A drum pedal creeps forward on carpet, and this part has to stop it. The player lowers it by hand on carpet and raises it for bare floors.

Heights are from the floor. The pedal's base has a vertical M6 thread running from 6.5 to 15 mm. A coil spring, 9 mm outside, of 0.8 mm wire and 16 mm long when free, stands on the base at 15 mm. It must be kept pressed so that the part doesn't rattle loose. Lowered, the part should reach at least 3 mm below the floor line; raised, it should clear the floor by 1.5 mm with the spring still touching. A post stands 14 mm in front of the thread's axis, so leave room for fingers.

Each pedal has two: 40,000 a year.

A pointed screw with a finger head does the whole job. It is cold headed from C10C wire, with a rolled M6 thread and nickel plating against damp.

The shank is 27 mm long under the head. With the point 2 mm above the floor the spring is 14 mm long, 2 mm shorter than free, so it already holds the screw. Six turns down bring the point 4 mm below the floor line and leave the spring about 8 mm.

The last 4 mm taper to a 1.2 mm flat tip, which enters carpet and is less fragile than a sharp one.

The head is 11 mm across, so it covers the 9 mm spring, and 4.5 mm high for the fingers. It leaves 8.5 mm to the post. The thread stops 2 mm under the head.

The model, in CadQuery:

```python
"""Spur, point down. Z = 0 is the underside of the head, not the floor."""

import cadquery as cq

SPUR_L = 27
SPUR_HEAD_D = 11
SPUR_HEAD_H = 4.5
SPUR_POINT = 4

spur = (
    cq.Workplane("XZ")
    .polyline([
        (0, -SPUR_L),
        (0.6, -SPUR_L),
        (3, SPUR_POINT - SPUR_L),
        (3, 0),
        (SPUR_HEAD_D / 2, 0),
        (SPUR_HEAD_D / 2, SPUR_HEAD_H),
        (0, SPUR_HEAD_H),
    ])
    .close()
    .revolve(360, (0, 0, 0), (0, 1, 0))
    .edges(cq.selectors.RadiusNthSelector(-1))
    .fillet(0.6)
)

result = spur
```
